A toy drone's camera module needs a case that the user can tilt with a finger through 90°, and that then stays put in vibration. The case is made as two pieces that meet on the plane through the lens axis, square to the tilt axis. We need 100,000 pieces a year for 50,000 aircraft.

Where the two axes cross is zero. The module has a body 6.5 x 6.5, 3 thick, centred there; a 6.4 mm lens tube forward from it; and an 8.2 mm bezel, 1.15 thick, ending 8.9 mm forward. A flat ribbon leaves at the back.

The case turns between two fixed cheeks with inner faces 6.2 mm each side of zero, 1.2 thick, with 3.2 mm bores. Fixed stops lie 5.12 mm from the lens axis, for level and for straight down. Along that axis they touch the case from 4.5 to 6.9 mm forward of zero when it is level, and from 3.3 to 4.5 mm when it looks down. The opening in front is 11.2 mm wide. The module won't be repaired.

The two pieces can be identical if each has one peg and one hole, placed evenly about the middle. One mould then makes all 100,000. The peg is 1.1 mm in a 1.2 mm hole. The halves are cemented, since nobody will open them and there's no room for screws.

Each ABS half is moulded with the joint face as its parting. The core forms half of the module's bed, the lens bore, the bezel's recess and a slot for the ribbon, all without slides.

Outside, a drum of 11.6 mm ends 5.4 mm from the middle. That leaves 0.8 mm to the cheek, so a 1 mm O-ring round the trunnion is squeezed by a fifth. Its friction holds the tilt, with no spring or screw to set. The 3.0 mm trunnion runs freely in its 3.2 mm bore and is 2.2 mm long, which reaches through the cheek. The barrel is 10.2 mm across, so its side meets both stops squarely.

The part in CadQuery (millimetres):

```python
"""Lens case."""

import math
import cadquery as cq

DRAFT = 0.6
PLAY = 0.1
DRUM_R, DRUM_W, BARREL_R, BARREL_L = 5.8, 10.8, 5.1, 9
TRUNNION_D = 3
TRUNNION_L = 2.2
SENSOR, LENS_D, BEZEL = (6.5, 3, 6.5), 6.4, (8.2, 1.2)
CASE_PEG = (3.4, 2.1, 1.2, 1.6)  # y, x, diameter of the hole, length of the peg


def tan(degrees):
    return math.tan(math.radians(degrees))


def drafted(x, y, length, width, tip, root, lean=DRAFT):
    """An oblong block that has its outline at the height tip and widens toward root."""
    growth = 2 * abs(root - tip) * tan(lean)
    return (
        cq.Workplane("XY", origin=(x, y, tip))
        .rect(length, width)
        .workplane(offset=root - tip)
        .rect(length + growth, width + growth)
        .loft(ruled=True)
    )


def make_lens_case():
    """One half, with its trunnion along z and the lens toward -y; the other is the same, turned over."""
    y, x, d, length = CASE_PEG
    half = DRUM_W / 2
    barrel = (
        cq.Workplane("XZ")
        .moveTo(-BARREL_R, 0)
        .threePointArc((0, BARREL_R), (BARREL_R, 0))
        .close()
        .extrude(BARREL_L)
    )
    drum = (
        cq.Workplane("XZ")
        .polyline([
            (0, 0), (DRUM_R, 0), (DRUM_R - 0.1, half - 0.4), (DRUM_R - 0.5, half),
            (TRUNNION_D / 2, half), (TRUNNION_D / 2, half + TRUNNION_L - 0.3),
            (TRUNNION_D / 2 - 0.3, half + TRUNNION_L), (0, half + TRUNNION_L),
        ])
        .close()
        .revolve(360, (0, 0), (0, 1))
    )
    lens = cq.Workplane("XZ").circle(LENS_D / 2 + 0.03).extrude(BARREL_L)
    bezel = (
        cq.Workplane("XZ", origin=(0, BEZEL[1] - BARREL_L + PLAY, 0))
        .circle(BEZEL[0] / 2 + 0.05)
        .extrude(2)
    )
    peg = cq.Workplane("XY").center(x, y).circle((d - PLAY) / 2).extrude(-length)
    peg_hole = cq.Workplane("XY").center(-x, y).circle(d / 2).extrude(length + 0.3)
    return (
        barrel.union(drum)
        .cut(drafted(0, 0, SENSOR[0] + 0.05, SENSOR[1] + 0.05, SENSOR[2] / 2 + 0.05, -1))
        .cut(lens)
        .cut(bezel)
        .cut(drafted(0, DRUM_R - 2, 1.1, 6, 2.6, -1))  # the ribbon's way out
        .union(peg)
        .cut(peg_hole)
    )


result = make_lens_case()
```
